The electronics box on a motor is open at one end, 30 mm wide and 35 mm high, and needs a splash-proof closure that also holds the circuit board, so that both come out together. From the centre of the opening's plane: the box has four M2.5 threads, 7 mm deep, on a 21 x 26 mm rectangle. A rubber gasket 1 mm thick lies between, and should be squeezed to 0.8 mm. The board, 23 mm wide and 1.6 mm thick, begins 0.3 mm inside the plane; its top face is 3.3 mm below the centre, and it has two holes for M2.5 screws, 17 mm apart, 3.5 mm inside. Up to 1.9 W of heat and the cable's screen current must pass from board to box. One goes on each of 20,000 motors a year.

The lid has to conduct heat and current, so it is metal, and zinc die-casts the small arms and pads well. Two arms, 5.6 mm wide and 5.2 mm high, reach over the board, which is screwed up against them from below. Their undersides are milled flat in one pass, because that face sets the board's height and carries the heat and the screen's contact.

In each corner a pad stands 0.8 mm proud and lands on the box. It stops the screws from crushing the gasket, and passes heat and current to the box outside the seal, provided that it and the box's rim under it are kept free of paint.

The back is arched, up to 6.7 mm deep, and hollowed to a wall of about 1.8 mm. The screw heads sit in tapered counterbores, 5.2 mm wide at the seat, 2.5 mm behind the joint, so an M2.5 x 8 has 8 − 2.5 − 0.8 = 4.7 mm in its thread.

CAD program (CadQuery, mm):

```python
"""Signal lid. Its joint face lies on x = 0, with the box toward +x and z up; the centre of the box's opening is at (0.8, 0, 18.5).
BOX_FROM, LID_AT, CARD_FROM, CARD_SCREW_AT and ARM_TO count x from a point 15 inside that opening."""

import math
import cadquery as cq

DRAFT = math.tan(math.radians(1))
CORE_DRAFT = math.tan(math.radians(2))
CLEAR = {2.5: 2.9, 3: 3.4, 4: 4.5, 5: 5.5}
BOARD_T = 1.6
BOX_FROM = -15
BOX_W = 30
BOX_LIFT = 1
BOX_H = 35
BOX_R = 2.5
BOX_WALL = 2.2
BOX_MID = BOX_LIFT + BOX_H / 2
LID_TOP, LID_BULGE, LID_FOOT = 4, 6.5, 6
LID_SCREWS = (21, 26)
LID_SEAT = 2.5
GASKET_SQUEEZED = 0.8
LID_AT = BOX_FROM - GASKET_SQUEEZED
CARD_FROM = -14.7
CARD_Z = 13.6
CARD_SCREW_AT = -11.5
CARD_SCREWS = 17
ARM_TO, ARM_W, ARM_H, ARM_STOCK = -8.2, 5.6, 5.2, 0.4
CARD_TOP = CARD_Z + BOARD_T


def outline(corners, level):
    """The wire round corners (y, z, radius), at a level along x."""
    points, ends = [cq.Vector(x, y) for x, y, _ in corners], []
    for k, p in enumerate(points):
        r = corners[k][2]
        a, b = (points[k - 1] - p).normalized(), (points[(k + 1) % len(points)] - p).normalized()
        half = a.getAngle(b) / 2
        ends.append((p + a * (r / math.tan(half)), p + (a + b).normalized() * (r / math.sin(half) - r), p + b * (r / math.tan(half))) if r else (p,))
    wire = cq.Workplane("YZ", origin=(level, 0, 0)).moveTo(ends[0][0].x, ends[0][0].y)
    for here, after in zip(ends, ends[1:] + ends[:1]):
        if len(here) == 3:
            wire = wire.threePointArc(here[1], here[2])
        wire = wire.lineTo(after[0].x, after[0].y)
    return wire.close().val()


def inset(corners, by):
    """The corners of an anticlockwise outline, moved inward."""
    points, moved = [cq.Vector(x, y) for x, y, _ in corners], []
    for k, p in enumerate(points):
        a, b = (p - points[k - 1]).normalized(), (points[(k + 1) % len(points)] - p).normalized()
        q = p + cq.Vector(0, 0, 1).cross(a + b) * (by / (1 + a.dot(b)))
        r = corners[k][2]
        moved.append((q.x, q.y, r and r - math.copysign(1, a.cross(b).z) * by))
    return moved


def oblong(w, h, r, x=0, y=0):
    return [(x + i * w / 2, y + j * h / 2, r) for i, j in ((1, -1), (1, 1), (-1, 1), (-1, -1))]


def drafted(corners, wide_at, narrow_at, slope=DRAFT):
    """A prism that has these corners at one level and narrows toward another."""
    narrow = inset(corners, slope * abs(narrow_at - wide_at))
    return cq.Workplane(obj=cq.Solid.makeLoft([outline(corners, wide_at), outline(narrow, narrow_at)], True))


def peg(d, wide_at, narrow_at, slope=CORE_DRAFT):
    """A drafted round boss or core pin."""
    length = abs(narrow_at - wide_at)
    return cq.Solid.makeCone(d / 2, d / 2 - slope * length, length, cq.Vector(0, 0, wide_at), cq.Vector(0, 0, narrow_at - wide_at))


def crowned(w, h, r, z):
    """A section across the signal housing, drafted from its middle toward both sides."""
    drop = 1.2 * DRAFT * w / 2
    return [(0, z - h / 2, 0), (w / 2, z - h / 2 + drop, r), (w / 2, z + h / 2 - drop, r), (0, z + h / 2, 0), (-w / 2, z + h / 2 - drop, r), (-w / 2, z - h / 2 + drop, r)]


def box_mouth(wall, lobe, r=1.3, lobe_r=2.2):
    """The opening between housing and lid, with a lobe in each corner for a screw."""
    w, h, y, z = BOX_W / 2 - wall, BOX_H / 2 - wall, LID_SCREWS[0] / 2 - lobe, LID_SCREWS[1] / 2 - lobe
    quarter = [(w, z, r), (y, z, lobe_r), (y, h, r)]
    half = quarter + [(-a, b, r) for a, b, r in quarter[::-1]]
    return [(a, b + BOX_MID, r) for a, b, r in half + [(-a, -b, r) for a, b, r in half]]


def lid_back(less):
    """All that lies before the lid's arched back, or before a surface inside it."""
    low, high = BOX_LIFT - 1, BOX_LIFT + BOX_H + 1
    return (
        cq.Workplane("XZ")
        .moveTo(less - LID_FOOT, low)
        .threePointArc((less - LID_BULGE, BOX_MID), (less - LID_TOP, high))
        .lineTo(5, high)
        .lineTo(5, low)
        .close()
        .extrude(BOX_W, both=True)
    )


def lid_room():
    """What the die's core forms, round the roots of the two arms."""
    room = drafted(box_mouth(BOX_WALL, 3.6), 0, -LID_BULGE, CORE_DRAFT).intersect(lid_back(1.8))
    for side in (1, -1):
        root = oblong(ARM_W + 4.6, ARM_H + ARM_STOCK + 0.6, 0.8, side * (CARD_SCREWS / 2 + 2), CARD_TOP + (ARM_H - ARM_STOCK) / 2)
        room = room.cut(drafted(root, -LID_BULGE, 0, CORE_DRAFT))
    return room


def lid_casting():
    """Drawn with its joint face on x = 0."""
    lid = (
        drafted(crowned(BOX_W, BOX_H, BOX_R, BOX_MID), 0, -LID_BULGE - 2, 1.5 * DRAFT)
        .intersect(lid_back(0))
        .cut(lid_room())
    )
    # a pad in each corner lands on the housing and limits the gasket's squeeze
    y, z, w, h = LID_SCREWS[0] / 2, LID_SCREWS[1] / 2, BOX_W / 2 - 0.2, BOX_H / 2 - 0.5
    pad = [(w, z - 1.3, 0), (w, h, BOX_R - 0.2), (y - 1.3, h, 0), (y - 1.3, z + 1.8, 0), (y + 1.8, z - 1.3, 0)]
    for i, j in ((1, 1), (-1, 1), (-1, -1), (1, -1)):
        lid = lid.union(drafted([(i * a, BOX_MID + j * b, r) for a, b, r in pad][::i * j], 0, GASKET_SQUEEZED, CORE_DRAFT))
    screws = cq.Workplane("YZ", origin=(0, 0, BOX_MID)).rarray(*LID_SCREWS, 2, 2)
    for pin in (
        peg(CLEAR[2.5] + 0.3, GASKET_SQUEEZED, 0),
        peg(CLEAR[2.5] + 0.2, -LID_SEAT, 0),
        peg(5.6, -LID_BULGE - 2, -LID_SEAT),
    ):
        lid = lid.cut(screws.eachpoint(lambda loc: pin.moved(loc), True))
    # the arms carry the board, cool it and earth the cable's screen
    for side in (1, -1):
        arm = oblong(ARM_W, ARM_H + ARM_STOCK, 0.3, side * CARD_SCREWS / 2, CARD_TOP + (ARM_H - ARM_STOCK) / 2)
        lid = lid.union(drafted(arm, 0, ARM_TO - LID_AT, 1.2 * DRAFT))
    return lid


# the board's seat and its two M2.5 holes
seat = cq.Workplane("XY", origin=(CARD_FROM - 0.2 - LID_AT, 0, CARD_TOP - 1)).box(BOX_W, BOX_W, 1, centered=(False, True, False))
holes = (
    cq.Workplane("XY", origin=(CARD_SCREW_AT - LID_AT, 0, CARD_TOP))
    .pushPoints([(0, -CARD_SCREWS / 2), (0, CARD_SCREWS / 2)])
    .circle(2.5 / 2)
    .extrude(ARM_H + 0.5)
)
lid = lid_casting().cut(seat).cut(holes)

result = lid
```
